- Job: joins one leg of a robot's welded steel pedestal to a concrete floor.
- Datum: the leg's centre, at floor level.
- The leg is a square tube, 150 × 150 × 6 mm, mild steel, standing upright on this part and joined to it for good.
- Floor side: four M20 anchors, at least 200 mm from each other. Their washers are 37 mm across and must sit flat, clear of the leg.
- Load: an emergency stop can lift one leg with 37 kN; otherwise it presses down.
- Room: up to 200 mm from the datum in every direction.
- Indoors, with hose water on the floor.
- 1,600 needed a year.

The foot has to spread one leg's pull over four anchors, and it must weld to a mild steel tube. A flat S235 plate does both. It is laser-cut, drilled, and painted after welding.

The anchors sit on a 220 mm square. That puts them 35 mm outside the leg's faces, diagonally off its corners, and leaves over 30 mm between washer and tube for the weld and a socket. The plate is 280 mm square, so each hole's centre is 30 mm from the edge.

Thickness follows from the uplift. Two anchors take 18.5 kN on a 35 mm lever, 650 N m. Over 280 mm of width, 20 mm of plate has a section modulus of 18,700 mm³, which gives 35 MPa. That leaves ample room for prying and an uneven floor. Holes of 22 mm let the anchors stand slightly off, and 15 mm corner radii take the points off the plate.

CAD program (FreeCAD, mm):

```python
"""Pedestal foot."""

import FreeCAD as App
import Part
from FreeCAD import Vector

CLEARANCE = {3: 3.4, 4: 4.5, 5: 5.5, 6: 6.6, 8: 9, 10: 11, 12: 13.5, 16: 17.5, 20: 22, 24: 28}


def grid(wide, high):
    return [(i * wide / 2, j * high / 2) for i in (-1, 1) for j in (-1, 1)]


FOOT_PLATE = 280
FOOT_T = 20
PEDESTAL_CORNER = 15
ANCHOR_HOLES = grid(220, 220)

plate = Part.makeBox(FOOT_PLATE, FOOT_PLATE, FOOT_T, Vector(-FOOT_PLATE / 2, -FOOT_PLATE / 2, 0))
corners = [e for e in plate.Edges if abs(e.CenterOfMass.z - FOOT_T / 2) < 1e-6]
plate = plate.makeFillet(PEDESTAL_CORNER, corners)

cuts = [Part.makeCylinder(CLEARANCE[20] / 2, FOOT_T + 2, Vector(x, y, -1)) for x, y in ANCHOR_HOLES]

result = plate.cut(cuts)
Part.show(result)
```
